On a flatbed cutter, a freely turning wheel presses fold lines into board. The datum is the wheel's mid-plane on its axle.

- Bearings: two sealed ball bearings, 5 × 16 × 5 mm, side by side from −5 to +5 mm.
- 8 mm spacers run from the bearings to the fork's inner faces at ±8.5 mm.
- The fork's closed end is 35 mm from the axle, and its open end 6 mm on the other side. The rim must reach well past the open end.
- Load: 200 N on the rim, toward the axle.
- It must crease without cutting.
- Paper dust; the rim rubs on board all day.
- Make 200 a year.

To crease and not cut, the rim is 1.6 mm wide and both its edges are rounded at 0.8 mm radius, which leaves a 0.7 mm flat between them. The wheel is 52 mm in diameter, so it stands 20 mm proud of the fork and keeps 9 mm from its closed end.

Stainless 303 needs no coating, which the board would rub off the rim. The body is 14 mm wide, leaving 1.5 mm to each side of the fork, and slopes from a 35 mm face to the narrow rim, so the 200 N runs into a thickening web.

Both bearings share a 16.02 mm bore cut from one side, with play for retaining compound, since thin outer rings don't like a press fit. A lip with a 13 mm opening stops them at −5 mm and clears the 8 mm spacer. Bore, rim and one flank are cut in one setting on the bar, so the rim runs true to the bearings. Six 5.5 mm holes go through the web.

CAD program (build123d, mm):

```python
"""Creasing wheel."""

from math import acos, cos, radians, sin, sqrt, tan
from typing import NamedTuple
from build123d import *

BOND = 0.02
B625 = (5, 16, 5)
WHEEL_D, WHEEL_FACE_D, WHEEL_W, WHEEL_RIM, WHEEL_HOLE, WHEEL_HOLE_R, WHEEL_HOLES = 52, 35, 14, 1.6, 5.5, 13, 6
Z = Vector(0, 0, 1)


def eased(corners):
    """The corners of a half section with their chamfers and radii worked in: (r, z, radius of the arc that ends there)."""
    points, out = [Vector(c[0] / 2, c[1]) for c in corners], []
    for k, corner in enumerate(corners):
        here, size = points[k], corner[2] if len(corner) > 2 else 0
        back, on = (points[k - 1] - here).normalized(), (points[(k + 1) % len(points)] - here).normalized()
        run = size if size >= 0 else -size / tan(acos(back.dot(on)) / 2)
        first, last = here + back * run, here + on * run
        if size:
            out.append((first.X, first.Y, 0))
        out.append((last.X, last.Y, 0 if size >= 0 else size * (1 if back.cross(on).Z > 0 else -1)))
    return out


def half_section(corners):
    """The sketch of a half section in the XZ plane."""
    points, edges = eased(corners), []
    for (r0, z0, _), (r1, z1, radius) in zip(points[-1:] + points, points):
        a, b = Vector(r0, 0, z0), Vector(r1, 0, z1)
        if radius:
            rise = abs(radius) - sqrt(radius**2 - (b - a).length ** 2 / 4)
            right = Vector(z1 - z0, 0, r0 - r1).normalized()
            edges.append(Edge.make_three_point_arc(a, (a + b) / 2 + right * (rise if radius > 0 else -rise), b))
        else:
            edges.append(Edge.make_line(a, b))
    return Face(Wire(edges))


def outward(angle):
    """Away from the wheel's axis, so many degrees from -y toward +x."""
    return Vector(sin(radians(angle)), -cos(radians(angle)), 0)


def facing(point, way):
    """A place whose z axis points that way."""
    return Plane(origin=point, z_dir=way).location


class Drilling(NamedTuple):
    """A hole: its mouth, its way in, the diameter and depth of its full bore, and what is done to it."""

    at: Vector
    into: Vector
    d: float
    depth: float
    tap: float = 0
    thread: float = 0
    reamed: bool = False
    counterbore: tuple = ()
    countersink: float = 0


def plain(at, into, d, depth, **mouth):
    return Drilling(Vector(at), into, d, depth, **mouth)


def drill(holes):
    """Cuts these holes into the part that is being built; each ends in the drill's 118 degree point."""
    for hole in holes:
        d = hole.tap or hole.d
        if hole.counterbore:
            mouth = [(hole.counterbore[0], 2), (hole.counterbore[0], -hole.counterbore[1]), (d, -hole.counterbore[1])]
        elif hole.countersink:
            mouth = [(hole.countersink + 2, 1), (d, -(hole.countersink - d) / 2)]
        else:
            mouth = [(d, 0.5)]
        thread = [(d, -hole.thread), (hole.d, -hole.thread)] if hole.tap else []
        cutter = [(0, mouth[0][1]), *mouth, *thread, (hole.d, -hole.depth), (0, -hole.depth - hole.d / 2 / tan(radians(59)))]
        revolve(half_section(cutter).moved(facing(hole.at, -hole.into)), Axis(hole.at, hole.into), mode=Mode.SUBTRACT)


WHEEL_SECTION = [(13, -WHEEL_W / 2, 0.3), (WHEEL_FACE_D, -WHEEL_W / 2), (WHEEL_FACE_D, 1 - WHEEL_W / 2), (WHEEL_D, -WHEEL_RIM / 2, -0.8), (WHEEL_D, WHEEL_RIM / 2, -0.8),
                 (WHEEL_FACE_D, WHEEL_W / 2 - 1), (WHEEL_FACE_D, WHEEL_W / 2), (B625[1] + BOND, WHEEL_W / 2, 0.5), (B625[1] + BOND, -B625[2]), (13, -B625[2])]
WHEEL_DRILLINGS = [plain(outward(k * 360 / WHEEL_HOLES) * WHEEL_HOLE_R + Z * WHEEL_W / 2, -Z, WHEEL_HOLE, WHEEL_W + 0.5) for k in range(WHEEL_HOLES)]

with BuildPart() as wheel:
    revolve(half_section(WHEEL_SECTION), Axis.Z)
    drill(WHEEL_DRILLINGS)

result = wheel.part
```
